This door closes the tail of a small camera drone and keeps its battery in. Datum: the ground under the aircraft's middle; y to the tail, z up, mm.

- Turns on a 1.5 pin along x at y 43.2, z 19.7, in a slot 14.3 wide whose front wall, y 40.3, can stop it; opens about 80°.
- Front edge: from y 45.6, z 19.7 to y 52.3, z 41.5.
- Flush with the tail: at z 41.5 through (x, y) ±22.4, 52; ±17.8, 58.3; ±10, 62.1; 0, 63.3. Above, it leans 4.8 forward by z 63.5; below, it rounds into a belly flat at z 18.5.
- Upper shell: notch ±17.6 wide up to z 47.5. Its catch faces the nose at y 60, ±6.7 wide, leaning 22° forward as it rises.
- Battery's end: y 41, z 26.3 to 43.3; pushes back with 11 N in a hard landing. Its plugs, 11 x 6, lie behind it above z 32.5.
- One finger opens it. 50,000 a year.

A door that must spring, hinge and match a curved skin is one moulding at this volume. PC-ABS is tough enough for the spring, and the wall is 1.4 mm.

The latch is a hairpin, which gets a long spring into a short tail. Its legs are 1.6 mm thick, with a gap that opens from 1.5 mm at the bend to about 3.2 mm at the pad, and the upper one runs 18 mm back to a ribbed pad. The barb stands 1.8 mm behind the catch and sinks about 2 when pressed. I estimate 5 N for that, to be tested. The battery's 11 N acts 10 mm above the pin. The catch leans, so its push on the barb passes only 20.5 mm from the pin, and the barb sees about 5.4 N, friction left out. That push runs through the hairpin's bend, so it doesn't press the latch open.

A comb of five fins, z 27.6 to 32, stops the battery and leaves its top free as a shelf for the plugs. A heel on the knuckle, 3.7 mm from the pin's axis, meets the slot's front edge at 80°. The pin hole is 1.7 mm, so the door swings freely. The latch narrows by 3° a side toward the nose, so that it leaves a mould that opens along y.

CAD program (CadQuery, mm):

```python
"""Battery hatch."""

import math
import cadquery as cq

WALL = 1.4
ROOT_R = 0.4
SHUT_OFF = 3                    # degrees where steel shuts on steel
SEAM_Z = 41.5
SKIRT = 7                       # the skins run on past the seam by this much, and are trimmed there
SHOULDER_Z, BELLY_Z, TUB_LEAN = 63.5, 18.5, 0.11
FUSELAGE = [
    (0, -85.3, 0, -82.6, 0, -36, 8), (7, -84.8, 6.4, -82.1, 1.8, -35.8, 8), (13.6, -83.1, 12.2, -80.5, 3.6, -35, 6.5),
    (19.7, -79.2, 17.6, -77, 5.2, -33.6, 4.6), (23.4, -72.3, 20.6, -71, 6.6, -31.4, 3.4), (25.1, -62, 21.9, -61.5, 7.6, -28, 2.9),
    (26.3, -48, 22.2, -48, 8.4, -23, 2.7), (27.8, -29, 22.2, -29, 8.9, -14, 2.55), (28.6, -8, 21.8, -8, 9, -3, 2.45),
    (28.4, 12, 21.4, 12, 9, 8, 2.5), (26.9, 30, 20.6, 29, 8.6, 18, 2.9), (24.9, 43, 19.2, 41.5, 7.8, 25, 3.4),
    (22.4, 52, 16.7, 49.5, 6.6, 29, 3.3), (17.8, 58.3, 12.7, 54.5, 4.9, 31.5, 3), (10, 62.1, 7, 57.5, 2.6, 33, 2.8), (0, 63.3, 0, 58.5, 0, 33.5, 2.7)]
CHIN = [(-90, 8, 20, 19), (-78, 6.2, 15.4, 18.5), (-66, 4.1, 9.6, 17), (-55, 2.1, 4.2, 15), (-45, 0.6, 0.9, 13), (-37, 0, 0, 12)]
PLAY = 0.15                     # between mouldings
RIB_T = 1
BATTERY, BATTERY_AT = (34, 100, 17), (0, -9, 26.3)    # 2S pack: size, middle of its underside
PACK_TAIL = BATTERY_AT[1] + BATTERY[1] / 2
HINGE_Y, HINGE_Z, KNUCKLE_R, PIN = 43.2, 19.7, 2.2, (1.5, 28)     # a steel pin
KNUCKLE_HALF = 7
HEEL = (3.7, 279)
HATCH_EDGE, HATCH_GAP = ((45.6, 19.7), (52.3, SEAM_Z)), 0.25     # y, z of two points of its front edge
BAND_HALF, BAND_TOP = 17.6, 47.5                  # the part of the hatch that reaches into the upper shell
LATCH_HALF, LATCH_SIDE, LATCH_T, LATCH_GAP = 6, 0.7, 1.6, 1.5
LATCH_BEND, LATCH_FOOT = (46.3, 43.3), (62.2, 39.4)     # a hairpin spring: y, z of the middle of its bend and of its lower leg's foot
LATCH_PAD, BARB_H = 64.2, 1.8   # y of its ribbed pad; the barb's height behind the catch
CATCH_Y, CATCH_LEAN = 60, 22    # the face in the upper shell that the barb lies on is square to the line from the hairpin's bend
BARB = (CATCH_Y - 0.05 - BARB_H * math.tan(math.radians(CATCH_LEAN)), BAND_TOP + BARB_H)
PACK_STOP, STOP_FINS, STOP_ARCH = (27.6, 32), 7, 1.2    # a comb on the hatch stops the pack: its underside and top, the pitch of its five fins, the radius between them


def sin(a):
    return math.sin(math.radians(a))


def cos(a):
    return math.cos(math.radians(a))


def tan(a):
    return math.tan(math.radians(a))


def between(rows, s):
    """The row at s, counted in rows, on a smooth curve through all of them."""
    k = max(min(int(s), len(rows) - 2), 0)
    t, b, c = s - k, rows[k], rows[k + 1]
    a = rows[k - 1] if k else [2 * p - q for p, q in zip(b, c)]
    d = rows[k + 2] if k + 2 < len(rows) else [2 * q - p for p, q in zip(b, c)]
    return [q + t * ((r - p) + t * ((2 * p - 5 * q + 4 * r - u) + t * (3 * (q - r) + u - p))) / 2 for p, q, r, u in zip(a, b, c, d)]


def faired(rows, steps):
    """The rows with steps - 1 more between each two."""
    return [between(rows, k / steps) for k in range((len(rows) - 1) * steps + 1)]


def row_at(rows, first):
    """The row whose first value is the one given; the end rows hold beyond the ends."""
    fine = faired(rows, 20)
    k = min(max(sum(r[0] <= first for r in fine), 1), len(fine) - 1)
    t = min(max((first - fine[k - 1][0]) / (fine[k][0] - fine[k - 1][0]), 0), 1)
    return [p + (q - p) * t for p, q in zip(fine[k - 1], fine[k])]


def section(points):
    """A closed outline through the points: one smooth curve."""
    return cq.Wire.assembleEdges([cq.Edge.makeSpline(points, periodic=True, parameters=list(range(len(points) + 1)))])


def lofted(grid, ruled=False):
    return cq.Workplane(obj=cq.Solid.makeLoft([section(row) for row in grid], ruled))


def inset(grid, by):
    """The same net of points, in closed rings, moved square to its surface."""
    out = []
    for i, row in enumerate(grid):
        before, after, n = grid[max(i - 1, 0)], grid[min(i + 1, len(grid) - 1)], len(row)
        out.append([])
        for j, p in enumerate(row):
            a, b = row[j - 1], row[(j + 1) % n]
            across = sum((v.normalized() for v in (p - a, b - p) if v.Length > 1e-9), cq.Vector())
            normal = across.cross(after[j] - before[j]).normalized()
            out[-1].append(p + normal * by)
    return out


def both_sides(half):
    """A closed ring of points from its +x half, which starts and ends on the centre plane."""
    return [*half, *(cq.Vector(-p.x, p.y, p.z) for p in half[-2:0:-1])]


def side_prism(profile, half):
    """A prism along x from its outline in (y, z)."""
    return cq.Workplane("YZ", origin=(-half, 0, 0)).polyline(profile).close().extrude(2 * half)


def flank(row, z):
    """A point of the fuselage's side above the seam."""
    t = (z - SEAM_Z) / (SHOULDER_Z - SEAM_Z)
    return cq.Vector(row[0] + (row[2] - row[0]) * t, row[1] + (row[3] - row[1]) * t, z)


def upper_sides(wall):
    """The leaning sides: one face all round."""
    sides = [both_sides([flank(r, z) for r in faired(FUSELAGE, 2)]) for z in (SEAM_Z - SKIRT, SHOULDER_Z + 4)]
    rings = [[cq.Vector(p.x, p.y, row[0].z) for p in moved] for row, moved in zip(sides, inset(sides, -wall))]
    return lofted(rings, ruled=True)


def lower_fuselage(wall=0.0):
    """The tub with its flat belly and its chin."""
    rows = [between(FUSELAGE, s) for s in (15 * (0.42 * t + 0.58 * t * t) for t in (k / 40 for k in range(41)))]
    grid = []
    for level in (-4, -3, -2, -1, *range(21)):
        half = []
        for x0, y0, _, _, x1, y1, full in rows:
            share = max(level, 0) / 20
            t = 90 * (0.65 * share + 0.35 * share**2)
            radius = (cos(t) ** full + sin(t) ** full) ** (-1 / full) if level < 20 else 1
            u, v = (radius * max(cos(t), 0), radius * sin(t)) if level >= 0 else (1, level * SKIRT / 4 / (SEAM_Z - BELLY_Z))
            u *= 1 - TUB_LEAN * v
            x, y = x1 + (x0 - x1) * u, y1 + (y0 - y1) * u
            _, rise, chin, wide = row_at(CHIN, y)
            bump = max(chin, 0) * cos(90 * min(abs(x) / wide, 1) ** 1.25) ** 2 - max(rise, 0)
            half.append(cq.Vector(x, y, SEAM_Z - (SEAM_Z - BELLY_Z + bump * (0 < level < 20) * v) * v))
        grid.append(both_sides(half))
    if wall:
        grid = inset(grid, wall)
        grid[0], grid[-1] = ([cq.Vector(p.x, p.y, z) for p in row] for row, z in ((grid[0], SEAM_Z + SKIRT - 1), (grid[-1], BELLY_Z + wall)))
    return lofted(grid)


def hatch_y(z, gap=0.0):
    (y0, z0), (y1, z1) = HATCH_EDGE
    return y0 + gap + (y1 - y0) * (z - z0) / (z1 - z0)


def hatch_zones():
    """Where the hatch is cut from the tub, and where its band is cut from the side above the seam."""
    top = SEAM_Z - 2 * PLAY
    tub = side_prism([(hatch_y(12, HATCH_GAP), 12), (70, 12), (70, top - 0.3), (hatch_y(top, HATCH_GAP), top)], 26)
    half, window = BAND_HALF - HATCH_GAP, LATCH_HALF + LATCH_SIDE
    band = side_prism([(53, top - 0.8), (70, top - 0.8), (70, BAND_TOP - 0.5), (53, BAND_TOP - 0.15)], (half - window) / 2)
    return tub, [band.translate((sx * (half + window) / 2, 0, 0)) for sx in (1, -1)]


def hatch_skin():
    tub, bands = hatch_zones()
    skin, sides = lower_fuselage().intersect(tub), upper_sides(0.12)
    for band in bands:
        skin = skin.union(sides.intersect(band))
    return skin


def latch_width():
    """The latch narrows toward the nose, so that it leaves its mould."""
    ends = [(LATCH_HALF + (y - LATCH_PAD) * tan(SHUT_OFF), y) for y in (40, 82)]
    return cq.Workplane("XY", origin=(0, 0, 30)).polyline([*ends, *((-x, y) for x, y in ends[::-1])]).close().extrude(34)


def latch_gap():
    """The gap between the legs of the hairpin opens toward the pad."""
    (bend, z), (foot, low), r, past = LATCH_BEND, LATCH_FOOT, LATCH_GAP / 2, 1.5
    half = LATCH_HALF + 2
    end = bend + past * (foot - bend)
    slot = side_prism([(bend, z - r), (end, z - r + past * (low + LATCH_T - z + r)), (end, z + r + 0.3), (bend, z + r)], half)
    return slot.union(cq.Workplane("YZ", origin=(-half, bend, z)).circle(r).extrude(2 * half))


def latch():
    """A hairpin spring; its upper leg ends in a ramp, a barb and a ribbed pad."""
    (bend, z), r = LATCH_BEND, LATCH_T + LATCH_GAP / 2
    leg, top = z + r, BAND_TOP - 0.05
    half = LATCH_HALF + 1
    spring = side_prism(
        [(bend, z - r), LATCH_FOOT, (LATCH_FOOT[0], z), (LATCH_PAD + 0.3, z), (LATCH_PAD - 0.3, top - 0.3), (CATCH_Y - 0.03, top), BARB,
         (BARB[0] - 0.6, BARB[1] - 0.05), (BARB[0] - 3.4, leg + 0.15), (bend, leg)], half)
    grooves = (
        cq.Workplane("YZ", origin=(-half, 0, 0))
        .pushPoints([(LATCH_PAD + 0.1 - 0.13 * k, leg - 0.8 + 0.85 * k) for k in range(3)])
        .polygon(4, 2 * 0.38)
        .extrude(2 * half)
    )
    return (
        spring
        .union(cq.Workplane("YZ", origin=(-half, bend, z)).circle(r).extrude(2 * half))
        .cut(grooves)
        .cut(latch_gap())
        .intersect(latch_width())
    )


def heel_tip():
    return HINGE_Y + HEEL[0] * cos(HEEL[1]), HINGE_Z + HEEL[0] * sin(HEEL[1])


def hatch_knuckle():
    y, z = heel_tip()
    arm = side_prism(
        [(HINGE_Y, HINGE_Z), (y, z), (y + 0.6, z + 0.1), (48, 20.7), (50.3, 22.1), (HINGE_Y, HINGE_Z + KNUCKLE_R - 0.05)], KNUCKLE_HALF)
    return (
        cq.Workplane("YZ", origin=(-KNUCKLE_HALF, HINGE_Y, HINGE_Z))
        .circle(KNUCKLE_R)
        .extrude(2 * KNUCKLE_HALF)
        .union(arm)
    )


def hatch_stop():
    """A comb that stops the pack's end, and carries the plugs."""
    (low, top), depth = PACK_STOP, 22
    tip = (
        cq.Sketch()
        .push([(0, (low + top) / 2)])
        .rect(4 * STOP_FINS + RIB_T, top - low)
        .reset()
        .push([(STOP_FINS * (k - 1.5), low - RIB_T) for k in range(4)])
        .rect(STOP_FINS - RIB_T, 2 * (top - low), mode="s")
        .reset()
        .vertices(">>Y[-2]")
        .fillet(STOP_ARCH)
        .reset()
        .vertices("<Y or >Y")
        .fillet(ROOT_R)
        .reset()
        .wires()
        .val()
    )
    # the comb thickens by half a degree toward its root
    root = tip.offset2D(depth * tan(0.5), "intersection")[0].moved(cq.Location((0, 0, -depth)))
    return (
        cq.Workplane(obj=cq.Solid.makeLoft([tip, root], True))
        .rotate((0, 0, 0), (1, 0, 0), 90)
        .translate((0, PACK_TAIL, 0))
        .intersect(lower_fuselage(WALL / 2))
    )


def is_hatch_root(edge):
    """Where the comb and the underside of the latch meet the hatch's wall."""
    (low, top), foot = PACK_STOP, LATCH_FOOT[1]
    ends = edge.startPoint(), edge.endPoint()
    if min(p.y for p in ends) <= HATCH_EDGE[1][0]:
        return False
    return all(low - 0.5 < p.z < top + 0.5 for p in ends) or abs(edge.positionAt(0.5).z - foot) <= 0.3


def hatch_room():
    above = side_prism([(40, SEAM_Z - 0.6), (70, SEAM_Z - 0.6), (70, 52), (40, 52)], 26)
    below = side_prism([(40, 10), (70, 10), (70, SEAM_Z - 0.6), (40, SEAM_Z - 0.6)], 27)
    return lower_fuselage(WALL).intersect(below).union(upper_sides(WALL + 0.12).intersect(above))


hatch = (
    hatch_skin()
    .cut(hatch_room())
    .cut(latch_gap().intersect(latch_width()))
    .union(hatch_knuckle())
    .union(latch())
    .union(hatch_stop())
)
hatch = hatch.edges().filter(is_hatch_root).fillet(ROOT_R)
hatch = hatch.cut(cq.Workplane("YZ", origin=(-10, HINGE_Y, HINGE_Z)).circle(PIN[0] / 2 + 0.1).extrude(20))

result = hatch
```
